Sixty intermediate uprights a year are needed for a machine frame, each standing on a deck sheet and reaching the underside of a ceiling rail 450 mm above it, with up to 700 N coming down from the storey above. The ceiling rail has a slot in its underside with a 10 mm mouth and 4 mm lips, on the upright's centre line. Sills 45 mm square butt against one side or two opposite sides, centred 22.5 mm above the sheet, and hold on with T-headed anchors for the same kind of slot; above them, 5 mm wall panels must enter those sides by up to 14.4 mm.

The sills already tie the foot, so only the top needs a joint of its own. The post is a 45 mm square 6063-T6 extrusion, sawn to 450 mm from anodised bar, with a slot in all four sides. Sills and panels go on the two opposite sides that the cross hole leaves whole, since a panel in a drilled side would run into the barrel and shut off its key. Turned that way, one part serves every position.

One 15 mm cross hole is drilled in a jig, 22.5 mm below the top. It takes a barrel that draws an anchor bolt down the 10.2 mm core hole, with the bolt's head in the ceiling rail's slot. Nothing has to be welded or tapped, and the joint can be undone.

The cross hole leaves about 600 mm², so 700 N gives 1.2 MPa there. The slots narrow to 5.2 mm at the floor, where a panel's edge is held.

The part in build123d (millimetres):

```python
"""Post."""

from functools import cache
from build123d import *

X = Vector(1, 0, 0)
CUT = Mode.SUBTRACT
TAP_DRILL = {3: 2.5, 4: 3.3, 5: 4.2, 6: 5, 8: 6.8, 12: 10.2}
CELL = 45
HALF = CELL / 2
FRAME_SLOT = ((5, 0), (5, 4), (10, 4), (10, 9), (2.6, 14.5))
PROFILE_WALL = 2.2
BARREL_D = 15
BARREL_AT = 22.5
OPENING = 450


def facing(point, way, across=None):
    """A place whose z axis runs along way."""
    return Location(Plane(origin=point, z_dir=way, x_dir=across))


def rods(points, way, d, length, mode=Mode.ADD):
    with Locations(*[facing(p, way) for p in points]):
        Cylinder(d / 2, length, align=(Align.CENTER, Align.CENTER, Align.MIN), mode=mode)


def holes(points, way, d, depth):
    rods(points, way, d, depth, CUT)


def slot_outline(slot):
    return [(w, -d) for w, d in slot] + [(-w, -d) for w, d in slot[::-1]]


def slotted_section(cell, slot, core, across, high, voids=()):
    """across x high cells, with a slot in each outer side of a cell and a core hole in its middle."""
    xs, ys = ([cell * (k - (n - 1) / 2) for k in range(n)] for n in (across, high))
    w, h = across * cell / 2, high * cell / 2
    mouths = [Location((x, s * h), 90 - s * 90) for x in xs for s in (1, -1)] + [Location((s * w, y), -s * 90) for y in ys for s in (1, -1)]
    hollow = cell / 2 - slot[2][0] - 2 * PROFILE_WALL
    with BuildSketch() as section:
        RectangleRounded(2 * w, 2 * h, 2)
        with Locations(*mouths):
            Polygon(*slot_outline(slot)[::-1], align=None, mode=CUT)
        with Locations(*[(x, y) for x in xs for y in ys]):
            Circle(core / 2, mode=CUT)
        with GridLocations(2 * (w - PROFILE_WALL) - hollow, 2 * (h - PROFILE_WALL) - hollow, 2, 2):
            Rectangle(hollow, hollow, mode=CUT)
        for wide, tall, y in voids:
            with Locations((0, y)):
                Rectangle(wide, tall, mode=CUT)
    return section.sketch


@cache
def frame_section():
    return slotted_section(CELL, FRAME_SLOT, TAP_DRILL[12], 1, 1)


def barrel_holes(heights, rows=(0,)):
    holes([(-HALF, y, z) for z in heights for y in rows], X, BARREL_D, CELL)


with BuildPart() as post:
    extrude(frame_section(), OPENING)
    barrel_holes([OPENING - BARREL_AT])

result = post.part
```
